Gas adapters and stoppers with NS 24/40 ground cones (24 mm at the mouth, taper 1:10, 40 mm long) plug into the top of a glass column, and this part receives them gas-tight at up to 0.5 bar. A joint clip, hooked round the outside of the mouth, holds each cone against the gas. Below, it joins a borosilicate 3.3 neck 28.5 mm outside and 22.5 mm inside, on the same axis; solvents and silica are also poured through it, and 3,000 a year are wanted.

The standard cone fixes the bore: 24 mm at the mouth, 20 mm at 40 mm depth. I make the part 44 mm long, so the taper runs its full depth and the grinding wheel can run out below it. There the bore opens again to 22.5 mm to meet the neck, with a 3 mm wall at the seam.

It is tooled from heavy borosilicate tube, which fuses to the neck, and the taper is ground after fusing and annealing, since heat would distort a finished one. Along the taper the wall is 3 mm or more.

Gas lifts the cone with 0.05 MPa × 452 mm² = 23 N. The clip needs something to hold, so the mouth has a rounded rim 35 mm across and about 6.5 mm high, 2.75 mm proud of the body. A 0.5 mm lead-in at the mouth guides the cone.

The part in CadQuery (millimetres):

```python
"""Socket."""

import cadquery as cq

NS_D = 24
NS_TAPER = 1 / 10
LEAD_IN = 0.5
SOCKET_L, SOCKET_TOP_D, SOCKET_FOOT_D = 44, 29.5, 28.5
RIM_D, RIM_H, RIM_R = 35, 6, 2.5
TAPER_END = 3
FOOT_WALL = 3
BLEND_R = 3


def socket_r(z):
    """Radius of the socket's 1:10 taper."""
    return (NS_D - (SOCKET_L - z) * NS_TAPER) / 2


SOCKET_OUT = [(SOCKET_FOOT_D / 2, 0), (SOCKET_TOP_D / 2, SOCKET_L - RIM_H - 0.5, 1),
              (RIM_D / 2, SOCKET_L - RIM_H + 1.5, RIM_R), (RIM_D / 2, SOCKET_L, RIM_R), (NS_D / 2 + LEAD_IN, SOCKET_L)]
SOCKET_IN = [(SOCKET_FOOT_D / 2 - FOOT_WALL, 0), (socket_r(TAPER_END), TAPER_END, BLEND_R),
             (socket_r(SOCKET_L - LEAD_IN), SOCKET_L - LEAD_IN), (NS_D / 2 + LEAD_IN, SOCKET_L)]
UP = "XZ"


def half_section(profile):
    """The face between a profile and its axis."""
    start, end = (0, profile[0][1]), (0, profile[-1][1])
    half = cq.Sketch().polygon([start, *(p[:2] for p in profile), end, start])
    for r, z, radius in (p for p in profile if len(p) == 3):
        half = half.reset().vertices(cq.selectors.NearestToPointSelector((r, z, 0))).fillet(radius)
    return half.reset()


bore = cq.Workplane(UP).placeSketch(half_section(SOCKET_IN)).revolve(360, (0, 0, 0), (0, 1, 0))
socket = (
    cq.Workplane(UP)
    .placeSketch(half_section(SOCKET_OUT))
    .revolve(360, (0, 0, 0), (0, 1, 0))
    .cut(bore)
)

result = socket
```
